A robot finds its charging dock with a camera, 78 x 22 x 14 mm, that looks rearward at 231.5 mm above the floor, and this visible housing holds it at the top of the robot's skin; 200 a year. Heights are from the floor and depths from the robot's centre: the skin's outside lies 240 mm back, bowed to a 905 mm radius, ends at 231 mm and has a notch 103 mm wide down to 218.5 mm; above it a trim rises to 242 mm with a gap of 104 mm; it is set in 3.3 mm at 224 mm, behind the skin, leans in by 2 degrees from there and has its top edge rounded to 4 mm. A 2 mm floor plate lies on top from 242 to 244 mm, its edge 7 mm inside the skin, with holes for 2.9 mm tapping screws 35 mm to either side and 207 mm back; the housing may reach 250 mm back and 265 mm up, and the camera's plug leaves forward.

The housing has to sit over a bowed skin, a leaning trim and the edge of a plate at once. I shape it as a saddle with 0.5 mm of room to skin, trim and plate, so that it covers the notch and all three edges. Room of 0.1 mm would be too small: sintering strays by about 0.3 mm and paint adds some 0.1 mm, so the saddle could jam on the skin's top and on the 2 mm plate, for which it would leave a slot of 2.1 mm. With 0.5 mm the slot is 2.5 mm high, and it is masked from the paint, which would narrow it from both sides. Behind the camera the piece is some 20 mm thick, which would sink and warp as a moulding, and 200 a year hardly repay a mould. Laser sintering in PA12 makes it in one piece, and filling and paint give the visible finish.

A box 102 mm wide goes through the notch and comes up under the floor plate, where two screws bite into 12 mm deep holes.

The camera slides in from the rear into a pocket of 78.4 x 14.4 mm and stops on its back wall. A 54 x 12 mm way lets the plug out and passes between the screws. The face, 245 mm back, has a recess 2 mm deep for an oblong window of 94 x 22 mm.

The model, in build123d:

```python
"""Pod. Saddles over skin (SKIRT), trim and floor plate (LINER); its box holds the docking camera.

The origin lies on the floor at the robot's centre; the rear is -y.
"""

import math
from build123d import *

HALF_X = 245
BASE_Y = 240
CORNER_R, SIDE_TURN, END_TURN = 125, 14.5, 7.5
LAND = 4  # straight between each two arcs of the skin's outline
POD_ROOM = 0.5  # to skin, trim and floor plate: sintering strays by 0.3 and paint adds 0.1; the plate's slot is masked from the paint
SKIRT_TOP = 231
SLOT_FLOOR = 242
TRIM_DRAFT = 2
LOWER_TRIM_H = 18
LOWER_TRIM_INSET = 3.3
LOWER_TRIM_R = 4
LINER_T, LINER_INSET = 2, 7
POD_FACE, POD_Z, POD_TOP = -245, 217, 248
POD_SECTIONS = [(0, 64, 69, 1.5, 3.5), (4, 68, 78, 0.5, 0), (17, 72, 98, 0, 0)]  # depth from the face, half widths at bottom and top, and what bottom and top lose there
POD_BOX_W, POD_BOX_Y = 102, -200
POD_WINDOW, POD_WINDOW_Z, PANE_T = (94, 22), 231.5, 2
POD_SCREWS = [(-35, -207), (35, -207)]
CAMERA = (78, 22, 14)


def polar(radius, degrees, centre=(0, 0)):
    return centre[0] + radius * math.cos(math.radians(degrees)), centre[1] + radius * math.sin(math.radians(degrees))


def plan_arcs(half_y):
    """Centre, radius, first and last angle of the plan's eight arcs, from the right side round."""
    (cos_s, sin_s), (cos_e, sin_e) = polar(1, SIDE_TURN), polar(1, END_TURN)
    rest_x = HALF_X - LAND * (sin_s + cos_e) - CORNER_R * (cos_s - sin_e)
    rest_y = half_y - LAND * (cos_s + sin_e) - CORNER_R * (cos_e - sin_s)
    share = (1 - cos_s) * (1 - cos_e) - sin_e * sin_s
    side_r = (rest_x * (1 - cos_e) - rest_y * sin_e) / share
    end_r = (rest_y * (1 - cos_s) - rest_x * sin_s) / share
    x = HALF_X - side_r + (side_r - CORNER_R) * cos_s - LAND * sin_s
    y = (side_r - CORNER_R) * sin_s + LAND * cos_s
    half = [((HALF_X - side_r, 0), side_r, -SIDE_TURN, SIDE_TURN), ((x, y), CORNER_R, SIDE_TURN, 90 - END_TURN),
            ((0, half_y - end_r), end_r, 90 - END_TURN, 90 + END_TURN), ((-x, y), CORNER_R, 90 + END_TURN, 180 - SIDE_TURN)]
    return half + [((-c[0], -c[1]), r, a + 180, b + 180) for c, r, a, b in half]


def plan(half_y, inset=0, z=0):
    """The body's outline, inset from the skin, at height z."""
    arcs = plan_arcs(half_y)
    with BuildSketch(Plane.XY.offset(z)) as outline:
        with BuildLine():
            for (centre, r, a, b), (next_centre, next_r, next_a, _) in zip(arcs, arcs[1:] + arcs[:1]):
                CenterArc(centre, r - inset, a, b - a)
                Line(polar(r - inset, b, centre), polar(next_r - inset, next_a, next_centre))
        make_face()
    return outline.sketch


def rear(y):
    """A sketch plane across the robot at y: x to the right, z up, extruding toward the rear."""
    return Plane.XZ.offset(-y)


def trim_form(half_y, inset, height, radius, wall=0):
    """The pan that a trim is cut from, standing on its floor; with wall, the room inside it."""
    lean = height * math.tan(math.radians(TRIM_DRAFT))
    with BuildPart() as pan:
        extrude(plan(half_y, inset + lean + wall, wall), amount=height + 1, taper=-TRIM_DRAFT)
        fillet(pan.edges().group_by(Axis.Z)[0], radius - wall)
    return pan.part


with BuildPart() as pod:
    for depth, low, high, lift, fall in POD_SECTIONS:
        with BuildSketch(rear(POD_FACE + depth)):
            Polygon((-low, POD_Z + lift), (low, POD_Z + lift), (high, POD_TOP - fall), (-high, POD_TOP - fall), align=None)
    loft(ruled=True)
    fillet(pod.edges().group_by(Axis.Y)[0], 1.2)
    extrude(plan(BASE_Y, -POD_ROOM), amount=SKIRT_TOP + POD_ROOM, mode=Mode.SUBTRACT)
    with Locations(Pos(0, 0, SLOT_FLOOR + POD_ROOM) * Rot(180, 0, 0)):
        add(trim_form(BASE_Y, LOWER_TRIM_INSET - POD_ROOM, LOWER_TRIM_H, LOWER_TRIM_R), mode=Mode.SUBTRACT)
    extrude(plan(BASE_Y, LINER_INSET - POD_ROOM, SKIRT_TOP), amount=SLOT_FLOOR + LINER_T + POD_ROOM - SKIRT_TOP, mode=Mode.SUBTRACT)
    with BuildSketch(rear(POD_BOX_Y)):
        with Locations((0, (POD_Z + 2 + SLOT_FLOOR) / 2)):
            RectangleRounded(POD_BOX_W, SLOT_FLOOR - POD_Z - 2, 1)
    extrude(amount=POD_BOX_Y - POD_FACE - 1)
    with BuildSketch(rear(POD_FACE)):
        with Locations((0, POD_WINDOW_Z)):
            SlotOverall(POD_WINDOW[0] + 0.4, POD_WINDOW[1] + 0.4)
    extrude(amount=-PANE_T, mode=Mode.SUBTRACT)
    with BuildSketch(rear(POD_FACE)):
        with Locations((0, POD_WINDOW_Z)):
            Rectangle(CAMERA[0] + 0.4, CAMERA[2] + 0.4)
    extrude(amount=-PANE_T - CAMERA[1], mode=Mode.SUBTRACT)
    with BuildSketch(rear(POD_BOX_Y)):  # way for the camera's plug
        with Locations((0, POD_WINDOW_Z)):
            RectangleRounded(54, 12, 3)
    extrude(amount=POD_BOX_Y - POD_FACE - 2 * PANE_T, mode=Mode.SUBTRACT)
    with Locations(*[(x, y, SLOT_FLOOR) for x, y in POD_SCREWS]):
        Hole(1.15, 12)

result = pod.part
```
